- Job: hold an injector's manipulator at any height and heading on an upright post, and carry the swivel joint beside it.
- Datum: post axis, at the part's mid-height.
- Post: 14 mm diameter, chromed steel.
- Bolt: M6, level, 12 mm from the post axis. One hand knob on it tightens both this part and its neighbour; 1.5 N m is available.
- Neighbour: a flat face 20 mm wide, 10 mm from the post axis, that swivels about the bolt. The knob's 12 mm washer bears 10 mm out on the other side.
- Loads: 11 N of weight; 1.3 N m round the post (5 N at 265 mm); 1.6 N m round the bolt.
- It must slide freely when loosened.
- Dry laboratory; 400 a year.

One bolt has to grip the post and press the swivel faces together, so I make a slit clamp whose flat sides lie across the bolt. It is milled from 6061 and black anodised.

The bore is 14.06 mm, which slides on the post and needs little closing. A 1.2 mm slit runs from the bore out through the ears. The wall opposite, 2.97 mm thick, is the hinge.

To hold 1.3 N m at a friction of 0.15, each half must press with 1,300/(2 × 0.15 × 7) = 620 N. The hinge lies 8.5 mm behind the post axis and the bolt 12 mm ahead, so the bolt needs 620 × 8.5/20.5 = 260 N, plus what bends the clamp shut. The knob gives about 1,250 N, so the swivel decides how hard it is turned.

The ears reach 22 mm from the axis and give the swivel a face on both sides of the bolt. The bolt hole is 6.4 mm and leaves 1.8 mm of metal to the bore.

The part in CadQuery (millimetres):

```python
"""Post clamp."""

import cadquery as cq

CLEARANCE = {2: 2.2, 2.5: 2.7, 3: 3.2, 4: 4.3, 6: 6.4}

POST_D = 14
CLAMP_W, CLAMP_H, CLAMP_EAR, SLIT, CLAMP_PLAY = 20, 20, 22, 1.2, 0.06  # width, height, reach of the ears from the post axis, slit, and the bore's play on the post
BOLT_Y = 12

bore_d = POST_D + CLAMP_PLAY

r = CLAMP_W / 2
clamp = (
    cq.Workplane("XY")
    .moveTo(-r, 0)
    .threePointArc((0, -r), (r, 0))
    .lineTo(r, CLAMP_EAR)
    .lineTo(-r, CLAMP_EAR)
    .close()
    .extrude(CLAMP_H / 2, both=True)
    .edges("|Z and >Y")
    .fillet(1)
)

# post bore, with a lead-in at the top
clamp = clamp.faces(">Z").workplane(origin=(0, 0, 0)).cskHole(bore_d, bore_d + 0.6, 90)

# clamp bolt, across both ears
clamp = clamp.faces(">X").workplane(origin=(0, BOLT_Y, 0)).hole(CLEARANCE[6])

# slit
clamp = clamp.cut(cq.Workplane("XY").box(SLIT, CLAMP_EAR, CLAMP_H, centered=(True, False, True)))

result = clamp
```
